This is the housing of a hand valve that lets air into a vacuum chamber. It sits in a 16.3 mm hole in a 1.5 mm panel, held from behind by an M16 x 1 nut 8 mm high. The panel's front face is the datum. A stem with an M10 x 1 thread screws in from the front and presses an O-ring, 3 mm inside and 1.5 mm thick, on a flat seat 16 mm behind it. Air comes in through the stem's own bore. An M3 set screw, 3 mm in front of the datum, must reach the stem's 7 mm neck and end its travel after three turns. A tube fitting with R1/8 thread joins at the rear, 50 mm behind the datum. The valve must hold 200 Pa.

All working faces lie on one axis, so the body is turned from hexagon bar. Stainless 303 cuts freely and stands the vapours. The 19 mm hexagon, 6 mm high, covers the panel's hole and gives the spanner its grip. Behind it, the M16 x 1 thread is 9.5 mm long, just panel plus nut; the shank then drops to 14.5 mm, so the nut slides over it.

From the front come the stem's thread and the flat seat, with a 2.5 mm passage that the O-ring surrounds. From the rear, an 8.8 mm hole runs 30 mm deep and is tapped Rp1/8 at its mouth, to seal on the fitting's taper thread. It leaves only about 3 mm of wall for the narrow passage, which is easy to drill and throttles little. As drawn, though, the hole is too wide for its thread: the core of Rp1/8 may measure 8.64 mm at most, and 8.8 mm would cut the crests that should seal short. It must be drilled 8.6 mm. One flat is tapped M3 for the stop screw.

The part in build123d (millimetres):

```python
"""Vent body."""

from math import radians, tan
from build123d import *

VENT_SEAT = -16
VENT_END = -50
VENT_PASSAGE = 2.5
G18 = (9.73, 0.907)
CUT = Mode.SUBTRACT


def facing(z_dir, x_dir):
    return lambda x=0, y=0, z=0: Plane((x, y, z), x_dir, z_dir).location


front = facing((0, -1, 0), (1, 0, 0))
down = facing((0, 0, -1), (1, 0, 0))


def turned(*points):
    """The solid inside an outline of (diameter, z) points that begins and ends on the axis."""
    with BuildPart() as part:
        with BuildSketch(Plane.XZ):
            Polygon((0, points[0][1]), *[(d / 2, z) for d, z in points], *([(0, points[-1][1])] if points[-1][0] else []), align=None)
        revolve(axis=Axis.Z)
    return part.part


def thread(d, pitch, tip, shoulder):
    """Outline of a male thread from its chamfered tip, through its relief, to the shoulder."""
    way, root, relief = (1 if shoulder > tip else -1), d - 1.5 * pitch, max(1.5, round(3 * pitch) / 2)
    return [(root, tip), (d, tip + way * 0.75 * pitch), (d, shoulder - way * relief), (root, shoulder - way * relief), (root, shoulder)]


def drilled(d, depth, tap=0, tap_depth=0):
    """The room of a blind hole under z = 0, with its drill point and its thread."""
    mouth = [(tap, 0), (tap, -tap_depth), (d, -tap_depth)] if tap else [(d, 0)]
    return turned(*mouth, (d, -depth), (0, -depth - d / 2 / tan(radians(70))))


def hexagon(flats, h, bore=0):
    with BuildPart() as part:
        with BuildSketch():
            RegularPolygon(flats / 2, 6, major_radius=False)
            if bore:
                Circle(bore / 2, mode=CUT)
        extrude(amount=h)
    return part.part


def cut(plane, points, d, depth=20):
    """Holes through one wall, at points of the plane that lies on it."""
    with Locations(*[plane * Pos(*p) for p in points]):
        Cylinder(d / 2, depth, mode=CUT)


VENT_HEX = (19, 6)
VENT_THREAD = -9.5
VENT_TAP = 17
VENT_PORT = (30, 7)
VENT_MOUTH = 10.5
VENT_STOP = 3

flats, h = VENT_HEX
with BuildPart() as body:
    add(hexagon(flats, h))
    add(turned((14, VENT_END), (14.5, VENT_END + 0.25), *thread(16, 1, VENT_THREAD, 0)))
    add(turned((VENT_MOUTH, h), (VENT_MOUTH, 0), (10, 0), (10, h - VENT_TAP), (9, h - VENT_TAP), (9, VENT_SEAT), (VENT_PASSAGE, VENT_SEAT), (VENT_PASSAGE, VENT_END)), mode=CUT)
    add(down(0, 0, VENT_END) * drilled(8.8, VENT_PORT[0], G18[0], VENT_PORT[1]), mode=CUT)
    cut(front(0, -flats / 2, VENT_STOP), [(0, 0)], 3, flats)  # tapped M3

result = body.part
```
